- Carries the drive that tilts a robot's hip or ankle sideways, and fixes it to a base plate.
- Datum: the drive's axis and output face. Depths run back from the face, heights up from the axis.
- Output bearing: 70 × 86 × 8 mm, at depth 11 to 19. A ring nut M87 × 1 clamps it from the front, with thread at depth 5 to 9.5.
- Gear ring: 85 mm diameter, front face at depth 30, with a 67 mm spigot 3 mm high pointing forward. Sixteen M4 screws on a 75 mm circle, heads 7 mm wide, go in from the front and on into the 88 mm motor housing behind.
- Base plate: rear edge at depth 14, 70 mm wide, heights 76 to 91. At height 83.5 it has M5 threads at ±7 and ±27 mm and 6 mm dowels at ±17 mm.
- Load: 232 N·m about the axis, 4.5 kN across it.
- Four a year.

The base plate's edge is at depth 14 and the gear ring at 30, so a 16 mm plate fills the space exactly. The nut needs thread further forward, so a 90 mm round neck stands out another 9 mm. At the thread's relief its wall is 1.4 mm. The 86 mm bearing goes in through this thread, but an M87 × 1 thread may be as narrow as 85.92 mm inside, and would then stop it. The thread's crests are therefore bored to 86.10 mm, which 6H still allows (up to 86.15 mm).

Inside, the bores step down from the front: the bearing's seat, then 82.6 mm for the screw heads, whose outer edges lie on 82 mm. Last comes a 3 mm web with a 67 mm bore that centres the gear ring. The same screws clamp web, gear and motor.

The outline is round about the axis, 2 mm larger in radius than the motor, and narrows to the base's 70 mm. Four M5 screws hold it there. The two dowels take the shear: 232 / 0.034 = 6.8 kN each, and half of an upright 4.5 kN on top, 9.1 kN in all. A sideways 4.5 kN is worse: it acts 83.5 mm from the dowels and adds 376 N·m. That makes (232 + 376) / 0.034 = 17.9 kN each, or 18.0 kN with half of the sideways force itself. If the screws carried nothing, the plate's holes would see 18.0 kN / (6 × 16 mm²) = 188 MPa, against a yield of about 275 MPa.

The dowels themselves would see 18.0 kN / 28.3 mm² = 636 MPa. Unhardened ISO 2338 pins would shear, so the dowels are hardened ones to ISO 8734, which shear only at about 1000 MPa. They are 6 × 32 mm: a length of 26 mm would leave only 10 mm in the base plate, which is of the same aluminium, and its holes would see 18.0 kN / (6 × 10 mm²) = 300 MPa, over the yield. With 16 mm in the base, they see the plate's 188 MPa. The base plate's designer is asked for dowel holes 17.5 mm deep, 6 mm deeper than 26 mm dowels need.

It is milled from aluminium 6061-T6, and the neck is threaded on the lathe.

The part in build123d (millimetres):

```python
"""Yoke rear plate. The drive's axis is the y axis, and y runs rearward: the output face, the brief's depth 0, lies at y = 56. Heights are z."""

import math
from dataclasses import dataclass, replace
from build123d import *

EDGE = 0.5  # lead-in chamfer
SLIP = 0.05  # the holes that the dowels slip into, over the nominal diameter
K5 = 0.01  # bearing journals, over the nominal diameter
H7 = 0.02  # seats of outer rings, over the nominal diameter
PITCH = {2: 0.4, 2.5: 0.45, 3: 0.5, 4: 0.7, 5: 0.8, 6: 1.0, 8: 1.25}
CLEARANCE = {2: 2.4, 2.5: 2.9, 3: 3.4, 4: 4.5, 5: 5.5, 6: 6.6, 8: 9}
COUNTERBORE = {2: 4.3, 2.5: 5.05, 3: 6.1, 4: 7.5, 5: 9.5, 6: 11, 8: 14}


def frame(at=(0, 0, 0), z=(0, 0, 1), x=None):
    return Plane(origin=at, x_dir=x, z_dir=z).location


def circle_of(pcd, count, z=0.0, start=0.0, down=False):
    """Screw seats on a pitch circle; the heads face +z, or -z if down."""
    return tuple(Rot(Z=start + 360 * k / count) * Pos(pcd / 2, 0, z) * Rot(X=180 * down) for k in range(count))


def grouped(pcd, offsets, z=0.0):
    """Screw seats on a pitch circle, in four like groups."""
    return tuple(Rot(Z=90 * k + a) * Pos(pcd / 2, 0, z) for k in range(4) for a in offsets)


def radial(radius, z, angles):
    return tuple(Rot(Z=a) * frame((radius, 0, z), (1, 0, 0)) for a in angles)


def seats(way, *points):
    return tuple(frame(p, way) for p in points)


@dataclass(frozen=True, eq=False)
class Screws:
    """A set of like screws. seats: where the heads bear, shanks toward -z; grip: what they clamp; sink: depth of their counterbores."""
    m: float
    length: float
    grip: float
    seats: tuple
    sink: float = 0
    norm: str = "ISO4762"
    locked: bool = True  # with medium thread lock, which is kept away from ABS

    def at(self, place):
        return replace(self, seats=tuple(place * seat for seat in self.seats))

    def only(self, *numbers):
        return replace(self, seats=tuple(self.seats[k] for k in numbers))

    def threads(self):
        return [{"male": False, "d": self.m, "pitch": PITCH[self.m], "from": tuple((s * Pos(Z=-self.grip)).position), "to": tuple((s * Pos(Z=-self.tapped)).position)} for s in self.seats]

    @property
    def tapped(self):
        return self.length + 1.6 * PITCH[self.m]


@dataclass(frozen=True, eq=False)
class Gear:
    """A cup-type strain wave component set, with the sizes of the CSG-2A series."""
    size: int
    ratio: int
    d: float  # the circular spline: outside, width, pilot (diameter, height), screws
    w: float
    pilot: tuple
    m: float
    pcd: float
    holes: int
    cup_d: float  # the flexspline: outside, length as far as the circular spline, the bore that clears it, boss (diameter, thickness, bore), screws
    cup_l: float
    room: float
    boss: tuple
    cup_m: float
    cup_pcd: float
    cup_count: int
    grams: float


GEAR_25 = Gear(25, 100, 85, 10, (67, 3), 4, 75, 16, 62, 24, 66.6, (40, 3, 20), 6, 30, 8, 420)
GEAR_17 = Gear(17, 120, 60, 6.5, (48, 2.5), 3, 54, 16, 42.5, 20, 45, (27.2, 3, 10), 5, 19, 6, 150)
ROLLERS = {"RA7008": (70, 86, 8), "SX011814": (70, 90, 10), "RA5008": (50, 66, 8), "CRBT505": (50, 61, 5)}


@dataclass(frozen=True, eq=False)
class Drive:
    """A frameless motor on a strain wave gear, whose cup turns a hub in a crossed roller bearing. z runs along the axis: the hub's face is z = 0, and the motor lies below it."""
    name: str
    rated: float  # N m at the output: the gear's, or the motor's at 75% efficiency if that is less
    gear: Gear
    gear_l: float  # to the circular spline's seat
    gear_count: int
    roller: str
    roller_z: float
    flange_d: float
    out_seats: tuple
    motor: int
    case_d: float
    end: float
    stator_d: float
    rotor_d: float
    stack: float
    winding: float
    lead_end: float  # the winding's rear end, which the leads leave
    shaft_d: float
    seal_d: float
    bearing_d: float
    idler_d: float
    idler_w: float
    cap_pcd: float
    cap_count: int
    grams: tuple  # stator, rotor

    large = property(lambda d: d.gear is GEAR_25)
    m = property(lambda d: d.gear.m)
    spline = property(lambda d: d.gear_l - d.gear.w)  # the circular spline's front face
    hub_t = property(lambda d: d.spline - d.gear.cup_l)
    flange_t = property(lambda d: max(d.hub_t, d.engaged + 0.5))
    journal = property(lambda d: ROLLERS[d.roller][0] + K5)
    roller_seat = property(lambda d: ROLLERS[d.roller][1] + H7)
    roller_end = property(lambda d: d.roller_z + ROLLERS[d.roller][2])
    wave = property(lambda d: d.gear_l - (GEAR_25 if d.large else GEAR_17).w)  # the wave generator's front face
    front = property(lambda d: d.gear_l + RELIEF + SEAL_W + SEAL_LIP + BEARING_W)  # inner face of the front bearing
    core = property(lambda d: d.front + 0.8)
    winding_d = property(lambda d: d.stator_d - (4 if d.large else 8))  # the room for the winding's front end, inside the gear's screws
    rear = property(lambda d: d.core + d.stack + 2)  # inner face of the rear bearing; both lie within the winding's ends
    back = property(lambda d: d.core + d.stack + d.lead_end + 1)  # inner face of the end cap
    case = property(lambda d: d.back + 1.5)
    ledge = property(lambda d: d.rear + 9.5)  # seat of the encoder board
    plug = property(lambda d: d.ledge + BOARD_T + ENCODER_PLUG[2])
    pin_z = property(lambda d: d.case + 4)
    bearing_seat = property(lambda d: d.bearing_d + H7)
    idler_seat = property(lambda d: d.idler_d + H7)
    engaged = property(lambda d: 7 if d.large else 5)

    def output(self, thickness, sink=0.0):
        """Screws through a link of this thickness into the output flange."""
        length = max(n for n in (6, 8, 10, 12, 14, 16, 20, 25) if n <= thickness - sink + self.engaged + 0.5)
        return Screws(self.m, length, thickness - sink, tuple(Pos(Z=thickness - sink) * s for s in self.out_seats), sink)

    def gear_screws(self, web=0):
        grip = self.gear.w + web
        return Screws(self.m, 2 * int((grip + self.engaged + 0.5) / 2), grip, circle_of(self.gear.pcd, self.gear_count, web - self.spline, 180 / self.gear.holes))

    @property
    def cup_screws(self):
        g = self.gear
        return Screws(g.cup_m, 10 if self.large else 8, g.boss[1], circle_of(g.cup_pcd, g.cup_count, -self.hub_t - g.boss[1], 0, True))

    @property
    def cup_dowels(self):
        """Between the cup's screws at size 25; each stands on z = 0, just inside the cup's boss, and is pressed into the hub."""
        return circle_of(CUP_DOWEL_PCD, 2, 0.2 - self.hub_t - self.gear.boss[1], 180 / self.gear.cup_count) * self.large

    @property
    def cap_screws(self):
        m, length, sink, norm = (3, 10, 2, "ISO7380") if self.large else (2.5, 12, 3, "ISO4762")
        return Screws(m, length, self.end - self.case - sink, circle_of(self.cap_pcd, self.cap_count, sink - self.end, 180 / self.cap_count, True), sink, norm)

    @property
    def encoder_screws(self):
        length, grip, pcd = (5, BOARD_T, 28) if self.large else (8, BOARD_T + MOUNT_H, 27)
        return Screws(2, length, grip, circle_of(pcd, 2, -self.ledge - BOARD_T, 0, True))

    @property
    def dowels(self):
        """Two radial dowels through the link's wall take the drive's torque; each stands on z = 0, in the end cap."""
        return radial(self.case_d / 2 - ARM_DOWEL[1] / 2, -self.pin_z, (0, 180) if self is ARM else DOWEL_ANGLES)

    def pins(self, tube_d, angles):
        """Radial screws through a link's wall, of this outside diameter, into the end cap."""
        grip = 2
        return Screws(3, 6, grip, radial(self.case_d / 2 + grip, -self.pin_z, angles), tube_d / 2 - self.case_d / 2 - grip + 8, "ISO7380")


SEAL_W = 3
SEAL_LIP = 0.7
BEARING_W = 5
BOARD_T = 1.6
RELIEF = 0.5  # behind the wave generator and the cup's rim
CUP_DOWEL_PCD = 34
ARM_DOWEL, DOWEL_ANGLES = (5, 8), (67.5, 112.5)  # the angles: at elbow and forearm
ENCODER_PLUG = (10, 5, 5.5)
MOUNT_H = 3.5  # the ring under an arm drive's encoder board
LEG = Drive("25", 87, GEAR_25, 40, 16, "RA7008", 11, 74, circle_of(62, 16, 0, 11.25), 25, 88, 89.5, 72, 44, 24, 4, 8, 15, 23, 24, 52, 7, 80, 4, (560, 190))
ARM = Drive("17", 31, GEAR_17, 32, 16, "RA5008", 8.5, 58, grouped(50, (-24, -8, 8, 24)), 17, 72, 68, 58, 35, 11, 3, 3, 12, 19, 21, 50, 6, 65, 8, (190, 60))
WEB, HEAD_ROOM = 3, 82.6  # a size 25 drive is screwed to a web of its link; the bore round the screws' heads
NUT_D = 87
NUT_CREST = 86.1  # the bore that the neck's thread is cut in; the 86 mm bearing passes it
NUT_MOUTH = 5
NUT_RELIEF = (87.2, 1.5)
NUT_THREAD = (NUT_RELIEF[1] - LEG.roller_z, -NUT_MOUTH)  # z from and to
NECK_R = 45
BLOCK_REAR = 48
FLANGE_T = 8
ROLL_DRIVE = frame((0, BLOCK_REAR + FLANGE_T, 0), (0, -1, 0), (1, 0, 0))
REAR_T = 16
REAR_Y = BLOCK_REAR + FLANGE_T + LEG.spline - REAR_T
BASE_Z = 76
BASE_T = 15
PLATE_W = 70
ROW_Z = BASE_Z + BASE_T / 2
REAR_ROW = Screws(5, 20, REAR_T - 6, seats((0, 1, 0), *[(x, REAR_Y + REAR_T - 6, ROW_Z) for x in (-27, -7, 7, 27)]), 6)
DOWEL_D, DOWEL_L = 6, 32  # two hardened ones, ISO 8734, take the shear off the rear row
REAR_DOWELS = seats((0, 1, 0), *[(x, REAR_Y + REAR_T - DOWEL_L, ROW_Z) for x in (-17, 17)])


def contour(*nodes):
    """A closed outline. (u, v): a corner; (u, v, r): a rounded one; a list: an arc or a smooth curve from the node before, through its points."""
    edges, last = [], nodes[0][:2]
    for node in (*nodes[1:], nodes[0]):
        end = (node[-1] if isinstance(node, list) else node)[:2]
        if isinstance(node, list):
            points = [Vector(*p[:2]) for p in (last, *node)]
            arc = Edge.make_three_point_arc(points[0], points[len(points) // 2], points[-1])
            edges.append(arc if all(arc.distance_to(p) < 0.01 for p in points) else Edge.make_spline(points))
        elif end != last:
            edges.append(Edge.make_line(last, end))
        last = end
    face = Face(Wire(edges))
    for u, v, r in (p for p in (n[-1] if isinstance(n, list) else n for n in nodes) if len(p) == 3):
        face = face.fillet_2d(r, [face.vertices().sort_by_distance((u, v, 0))[0]])
    return face


def symmetric(*nodes):
    """The outline whose half at u >= 0 runs through these nodes; a curve that starts or ends on u = 0 is drawn whole."""
    flip = lambda p: (-p[0], *p[1:])
    ends = [n[-1] if isinstance(n, list) else n for n in nodes]
    back = [flip(ends[-1])] * bool(ends[-1][0])
    for node, before in zip(nodes[:0:-1], ends[-2::-1]):
        back.append([*map(flip, node[-2::-1]), flip(before)] if isinstance(node, list) else flip(before))
    nodes = [*nodes, *back]
    if not ends[-1][0] and isinstance(nodes[len(ends) - 1], list):
        nodes[len(ends) - 1:len(ends) + 1] = [nodes[len(ends) - 1] + nodes[len(ends)]]
    if not ends[0][0] and isinstance(nodes[1], list):
        nodes = [nodes[-2][-1] if isinstance(nodes[-2], list) else nodes[-2], nodes[-1] + nodes[1], *nodes[2:-1]]
    return contour(*nodes)


def polar(r, angle):
    return r * math.cos(math.radians(angle)), r * math.sin(math.radians(angle))


def along(axis, face, start, end, mode=Mode.ADD):
    """Extrudes an outline along x, y or z; it is drawn in (y, z), (x, z) or (x, y)."""
    plane = {"x": Plane.YZ.offset(start), "y": Plane.XZ.offset(-start), "z": Plane.XY.offset(start)}[axis]
    extrude(plane * face, end - start, dir=[float(axis == a) for a in "xyz"], mode=mode)


def spun(profile):
    return Solid.revolve(Face(Wire.make_polygon([(d / 2, 0, z) for d, z in profile])), 360, Axis.Z)


def turn(profile, place=Location(), mode=Mode.ADD):
    """Revolves a half section, given as (diameter, z), about the z axis of a place."""
    revolve(place * Face(Wire.make_polygon([(d / 2, 0, z) for d, z in profile])), Axis(place), mode=mode)


def ring(outer, inner, z0, z1):
    return [(inner, z0), (outer, z0), (outer, z1), (inner, z1)]


def bore(d, z0, z1, place=Location()):
    turn(ring(d, 0, z0, z1), place, Mode.SUBTRACT)


def drill(*sets):
    """Clearance holes, with their counterbores or countersinks."""
    tools = []
    for s in sets:
        hole, head = CLEARANCE[s.m], COUNTERBORE[s.m]
        if s.norm == "ISO10642":
            top = [(hole, (hole - 2.24 * s.m) / 2), (2.24 * s.m + 5, 2.5), (0, 2.5)]
        else:
            top = [(hole, 0), (head, 0), (head, s.sink + 0.5), (0, s.sink + 0.5)] if s.sink else [(hole, 0.01), (0, 0.01)]
        tool = spun([(0, -s.grip - 0.2), (hole, -s.grip - 0.2), *top])
        tools += [seat * tool for seat in s.seats]
    add(tools, mode=Mode.SUBTRACT)


def nut_neck(place, root):
    """From a housing's face, so far behind the output face, to the mouth that the bearing goes in by."""
    neck = 2 * NECK_R
    turn([(0, -root), (neck, -root), (neck, -NUT_MOUTH - EDGE), (neck - 2 * EDGE, -NUT_MOUTH), (0, -NUT_MOUTH)], place)


def nut_seat_profile():
    """The neck's thread, drawn at its crests, its relief, and the lead-in of the bearing's seat."""
    (start, end), relief, top = NUT_THREAD, NUT_RELIEF[0], -LEG.roller_z
    return [(0, end), (NUT_D + 0.4, end), (NUT_CREST, end - (NUT_D + 0.4 - NUT_CREST) / 2), (NUT_CREST, start), (relief, start), (relief, top), (LEG.roller_seat + 2 * EDGE, top), (LEG.roller_seat, top - EDGE), (0, top - EDGE)]


def gear_seat_profile(d):
    """The seat of a size 25 drive's output bearing, and the web whose bore centres the circular spline."""
    top, web, pilot = -d.roller_z, WEB - d.spline, d.gear.pilot[0]
    return [(d.roller_seat + 2 * EDGE, top), (d.roller_seat, top - EDGE), (d.roller_seat, -d.roller_end), (HEAD_ROOM, -d.roller_end), (HEAD_ROOM, web), (pilot, web), (pilot, -d.spline)]


def gear_seat(d, place):
    seat = gear_seat_profile(d)
    turn([(0, seat[0][1]), *seat[:-1], (seat[-1][0], -d.spline - 0.1), (0, -d.spline - 0.1)], place, Mode.SUBTRACT)  # starts behind the thread, whose crests are narrower
    drill(d.gear_screws(WEB).at(place))


def roll_seat():
    """On the plate that carries a roll drive: the neck for its ring nut, and the seats of bearing and gear."""
    nut_neck(ROLL_DRIVE, LEG.spline - REAR_T)
    turn(nut_seat_profile(), ROLL_DRIVE, Mode.SUBTRACT)
    gear_seat(LEG, ROLL_DRIVE)


r, top = LEG.case_d / 2 + 2, BASE_Z + BASE_T
with BuildPart() as part:
    along("y", symmetric((PLATE_W / 2, top, 2), (r, 0), [polar(r, -45), (0, -r)]), REAR_Y, REAR_Y + REAR_T)
    roll_seat()
    drill(REAR_ROW)
    for seat in REAR_DOWELS:
        bore(DOWEL_D + SLIP, 0, DOWEL_L + 1, seat)

result = part.part
```
